A charged spring closes this circuit breaker by spinning a shaft, and a cam on that shaft straightens a toggle through a roller.

Datum: the shaft's axis, seen from the front; it turns clockwise.
- Shaft: 24 mm, with a key 8 mm wide, which points right at 0°.
- Roller: 24 mm across, 12 mm wide. Its centre swings on a 48 mm radius about a point 80.4 mm left and 23.7 mm down. It rests 37.9 mm left of the shaft and must be lifted to 58 mm.
- Timing: charging turns the shaft from 0 to 188°. Lift from 184 to 334°, then hold the roller up through the next charge. Once the breaker has opened, the roller lies 31° further anticlockwise, and must drop by 188°.
- A ratchet wheel and, in front of it, a gear sit on the same shaft, 33.5 mm apart. The roller's middle is 16.5 mm from the ratchet. Links run beside the roller, 12.4 mm apart.
- Load: some 60 J per closing, 10,000 closings.

2,000 a year.

The roller's force sets the material. 60 J over 20 mm of lift is 3 kN on average. On a 12 mm line between radii of 12 and 46 mm that presses with 0.418 x √(3,000 / 12 x 206,000 / 9.5), about 970 N/mm². Hence 16MnCr5, case-hardened. The blank is turned, the curve milled, the keyway broached and the bore ground after hardening.

The lift follows a harmonic curve over 150° of shaft turn, so it starts and ends at zero speed. The dwell, a plain arc of 46 mm radius, covers more than 200° and holds the toggle through the next charge. A hollow of 13 mm radius follows, 1 mm more than the roller's, into which the roller drops near the end of the charge if the breaker is open.

The disc is 12 mm thick, so it passes between the links. Hubs of 38 mm diameter reach 10.5 mm to the ratchet and 11 mm to the gear, and save separate spacers. They leave 3.7 mm of metal over the keyway.

CAD program (CadQuery, mm):

```python
"""Cam."""

from math import acos, atan2, cos, degrees, dist, pi, radians, sin
import cadquery as cq

ORIGIN = (0, 0)


def polar(centre, radius, angle):
    return centre[0] + radius * cos(radians(angle)), centre[1] + radius * sin(radians(angle))


def heading(a, b):
    return degrees(atan2(b[1] - a[1], b[0] - a[0]))


def corner_angle(a, b, opposite):
    return degrees(acos((a * a + b * b - opposite * opposite) / (2 * a * b)))


def knee(a, reach_a, b, reach_b, side):
    """Where two links from a and b meet; side 1 is left of the line from a to b."""
    return polar(a, reach_a, heading(a, b) + side * corner_angle(reach_a, dist(a, b), reach_b))


ROOT_R = 0.5  # inside corners of quenched and moulded pieces
MAIN = (0, 650)
CRANK_R = 28
POLE_LINK = 50
CONTACT_GAP, WIPE, PIN_DROP = 11, 3, 63
CRANK_OPEN = corner_angle(CRANK_R, PIN_DROP, POLE_LINK)
SWING = CRANK_OPEN - corner_angle(CRANK_R, PIN_DROP + CONTACT_GAP + WIPE, POLE_LINK)
SPAN = 68
MID, CAM_T = 29, 12
CAM_LEVEL = MID - CAM_T / 2
CAMSHAFT = (70, 580)
CAM_SEAT = 24
CAM_HUB = 38
KEY_W = 8
KEYWAY_TO = CAM_SEAT / 2 + 3.3
CHARGED = 188
DWELL_R, ROLLER_D, CAM_START, CAM_RISE, CAM_CLEAR, CAM_STEPS = 46, 24, CHARGED - 4, 150, 1, 25
OUTPUT_R = 40
OUTPUT_OPEN = -92
TOGGLE_LINK = 46
LATCH_LINK = 48
LATCH, LATCH_R = (-36, 545), 28
TOGGLE_PIN = polar(MAIN, OUTPUT_R, OUTPUT_OPEN)
KNEE_CLOSED = knee(CAMSHAFT, DWELL_R + ROLLER_D / 2, polar(MAIN, OUTPUT_R, OUTPUT_OPEN - SWING), TOGGLE_LINK, 1)
LATCH_PIN_SET = knee(LATCH, LATCH_R, KNEE_CLOSED, LATCH_LINK, -1)
KNEE_RESET = knee(TOGGLE_PIN, TOGGLE_LINK, LATCH_PIN_SET, LATCH_LINK, 1)
RATCHET_LEVEL = 4.5
RATCHET_T = 8
GEAR_LEVEL = 46


def turned_hub(lead=0.5, root=3 * ROOT_R):
    """The turned hub with its collar, both ends chamfered."""
    start, end = RATCHET_LEVEL + RATCHET_T - CAM_LEVEL, GEAR_LEVEL - CAM_LEVEL
    r, collar = CAM_HUB / 2, CAM_HUB / 2 + 2
    return (
        cq.Workplane("XZ")
        .moveTo(0, start)
        .lineTo(r - lead, start)
        .lineTo(r, start + lead)
        .lineTo(r, -root)
        .tangentArcPoint((r + root, 0), relative=False)
        .lineTo(collar, 0)
        .lineTo(collar, CAM_T)
        .lineTo(r + root, CAM_T)
        .tangentArcPoint((r, CAM_T + root), relative=False)
        .lineTo(r, end - lead)
        .lineTo(r - lead, end)
        .lineTo(0, end)
        .close()
        .revolve(360, (0, 0, 0), (0, 1, 0))
    )


def lift(share):
    """The camshaft's angle and the knee's place, this far through the cam's harmonic rise."""
    low, high = dist(CAMSHAFT, KNEE_RESET) - CAM_CLEAR, dist(CAMSHAFT, KNEE_CLOSED)
    return CAM_START + CAM_RISE * share, knee(CAMSHAFT, low + (high - low) * (1 - cos(pi * share)) / 2, LATCH_PIN_SET, LATCH_LINK, -1)


def roller_path(share):
    """The middle of the knee's roller, seen from the cam."""
    turn, place = lift(share)
    return polar(ORIGIN, dist(CAMSHAFT, place), heading(CAMSHAFT, place) + turn)


def cam_outline():
    """Drawn as it lies discharged. Charged, its hollow faces the knee, which drops in and lets the latch reset."""
    shares, hollow = [k / CAM_STEPS for k in range(CAM_STEPS + 1)], ROLLER_D / 2 + CAM_CLEAR
    ways = [heading(roller_path(share - 0.001), roller_path(share + 0.001)) for share in shares]
    rise = [polar(roller_path(share), ROLLER_D / 2, way + 90) for share, way in zip(shares, ways)]
    centre = polar(rise[0], hollow, ways[0] - 90)
    nose = knee(ORIGIN, DWELL_R, centre, hollow, -1)
    profile = (
        cq.Workplane("XY")
        .spline(rise, tangents=[polar(ORIGIN, 1, way) for way in (ways[0], ways[-1])])
        .threePointArc(polar(ORIGIN, DWELL_R, ways[-1]), nose)
        .threePointArc(polar(centre, hollow, ways[0] + 150), rise[0])
        .close()
    )
    return cq.Sketch().face(profile.val()).vertices(cq.selectors.NearestToPointSelector((*nose, 0))).fillet(1).reset()


disc = cq.Workplane("XY").placeSketch(cam_outline()).extrude(CAM_T)
bore = cq.Workplane("XY").circle(CAM_SEAT / 2).extrude(SPAN, both=True)
keyway = (
    cq.Workplane("XY")
    .box(KEYWAY_TO, KEY_W, 2 * SPAN, centered=(False, True, True))
    .edges("|Z and >X")
    .fillet(ROOT_R)
)  # DIN 6885 keyway

result = disc.union(turned_hub()).cut(bore).cut(keyway)
```
